- Job: the fixed internal gear of a planetary stage in a wheel motor. Datum z = 0 is the carrier's face.
- Planets: three, 36 teeth, module 0.5, 20°, on a 13.5 mm radius, z = 0.55 to 10.55. They enter from the −z side after this gear is in place.
- Carrier and cage turn inside it, 43 mm in diameter.
- Aluminium hub round it: 49.3 mm bore from z = 0.5 to 11. Below that the hub may be cut wider, to suit.
- A bearing's outer ring, 52 mm in diameter, ends at z = −2.6. This gear has to pass through that bearing's seat.
- Torque: 29 Nm at peak, either way, with the hub cold or near 100 °C.
- Backlash at the mesh about 0.05 mm. Greased for life.
- 1,000 a year.

Planets of 9 mm pitch radius on a 13.5 mm circle need a 22.5 mm pitch radius here, which is 90 teeth.

The material is 42CrMo4, heat-treated to 30 HRC before it is turned, milled and broached. Nothing heats it afterwards, so the thin ring stays round. Its teeth are softer than hardened ones would be.

Only a short collar is pressed into the hub, with 0.04 mm on the diameter. Aluminium outgrows steel by 49.6 × 11 × 10⁻⁶ = 0.00055 mm per kelvin, so this grip is gone after a rise of about 73 K. Twelve lobes, 1.1 mm high, therefore key the collar. Each carries 29 / (12 × 0.0253) = 96 N. At 51.84 mm over the lobes, it passes the 52 mm bearing seat.

The toothed part is a slip fit, so the press does not squeeze the teeth. A 45° cone below them leads the planets in.

The part in CadQuery (millimetres):

```python
"""Ring gear."""

import math
import cadquery as cq

BEARING_Z = -9.6
PRESS = 0.04
SLIP = 0.04
DOME_R = 23.3
MODULE, PRESSURE_ANGLE, BACKLASH = 0.5, 20, 0.025
RING_TEETH = 90
THRUST_T = 0.5
GEAR_W = 11
END_PLAY = 0.1
RING_R, RING_COLLAR_R = 24.65, 24.8
LOBES, LOBE_R, LOBE_TIP_R, LOBE_FLOOR, LOBE_PLAY = 12, 1.6, 25.9, -0.6, 0.2  # the ring's keys, and their pockets in the hub
OUTPUT_BEARING = (40, 52, 7)


def polar(r, angle):
    return r * math.cos(math.radians(angle)), r * math.sin(math.radians(angle))


def level(z):
    return cq.Workplane("XY", origin=(0, 0, z))


def flank(teeth, radii, thickness):
    """Points (radius, half angle) up the involute of a tooth of that pitch thickness."""
    pitch_r = MODULE * teeth / 2
    base = pitch_r * math.cos(math.radians(PRESSURE_ANGLE))
    involute = lambda r: math.tan(math.acos(min(base / r, 1))) - math.acos(min(base / r, 1))
    return [(r, math.degrees(thickness / 2 / pitch_r + involute(pitch_r) - involute(r))) for r in radii]


def toothed(plane, teeth, inner, outer, thickness, turn=0):
    """An involute wheel between two radii, with a tooth on +x before it is turned."""
    foot, middle, tip = flank(teeth, (inner, (inner + outer) / 2, outer), thickness)
    wheel = plane.moveTo(*polar(inner, turn - foot[1]))
    for k in range(teeth):
        at = turn + 360 * k / teeth
        if k:
            wheel = wheel.lineTo(*polar(inner, at - foot[1]))
        wheel = (
            wheel.threePointArc(polar(middle[0], at - middle[1]), polar(outer, at - tip[1]))
            .lineTo(*polar(outer, at + tip[1]))
            .threePointArc(polar(middle[0], at + middle[1]), polar(inner, at + foot[1]))
        )
    return wheel.close()


RING_SPACES = (MODULE * (RING_TEETH / 2 - 1), MODULE * (RING_TEETH / 2 + 1.25), math.pi * MODULE / 2 + BACKLASH, 180 / RING_TEETH)
BEARING_TOP = BEARING_Z + OUTPUT_BEARING[2]


def lobe_plan(plane, grow=0):
    """The lobed collar, which stands that much further out, with its lobes blended in by arcs of their own radius."""
    collar_r, lobe_at = RING_COLLAR_R + grow, LOBE_TIP_R - LOBE_R + grow
    blend_at = collar_r + LOBE_R
    blend = math.acos((blend_at**2 + lobe_at**2 - (2 * LOBE_R) ** 2) / (2 * blend_at * lobe_at))
    # where a blend meets its lobe
    x, y = (lobe_at + blend_at * math.cos(blend)) / 2, blend_at * math.sin(blend) / 2
    neck_r, neck = math.hypot(x, y), math.degrees(math.atan2(y, x))
    root, step = math.degrees(blend), 360 / LOBES

    plan = plane.moveTo(*polar(collar_r, root - step))
    for k in range(LOBES):
        at = k * step
        plan = (
            plan.threePointArc(polar(collar_r, at - step / 2), polar(collar_r, at - root))
            .tangentArcPoint(polar(neck_r, at - neck), relative=False)
            .threePointArc(polar(LOBE_TIP_R + grow, at), polar(neck_r, at + neck))
            .tangentArcPoint(polar(collar_r, at + root), relative=False)
        )
    return plan.close()


RING_Z, RING_PILOT_R, RING_LOBE_R, LOBE_TOP = BEARING_TOP + END_PLAY, RING_R - SLIP / 2, LOBE_TIP_R + PRESS / 2, LOBE_FLOOR - LOBE_PLAY
# The lobes' 0.4 chamfer runs on outwards, past the lobes that are cut from it
RING_OUTSIDE = [
    (RING_LOBE_R + 1, RING_Z),
    (RING_LOBE_R + 1, LOBE_TOP - 1.4),
    (RING_LOBE_R - 0.4, LOBE_TOP),
    (RING_PILOT_R, LOBE_TOP),
    (RING_PILOT_R, GEAR_W - 0.3),
    (RING_PILOT_R - 0.3, GEAR_W),
]
RING_INSIDE = [(RING_SPACES[0], GEAR_W), (RING_SPACES[0], THRUST_T), (DOME_R, THRUST_T + RING_SPACES[0] - DOME_R), (DOME_R, RING_Z)]

# The collar is pressed into the hub and keyed by its lobes, hot or cold, so the toothed part is not squeezed and can give to share the load. The cone leads the planets in
gear = cq.Workplane("XZ").polyline(RING_OUTSIDE + RING_INSIDE).close().revolve(360, (0, 0), (0, 1))
gear = gear.cut(lobe_plan(level(RING_Z).circle(RING_LOBE_R + 2), PRESS / 2).extrude(LOBE_TOP - RING_Z))
gear = gear.cut(toothed(level(RING_Z), RING_TEETH, *RING_SPACES).extrude(GEAR_W - RING_Z))

result = gear
```
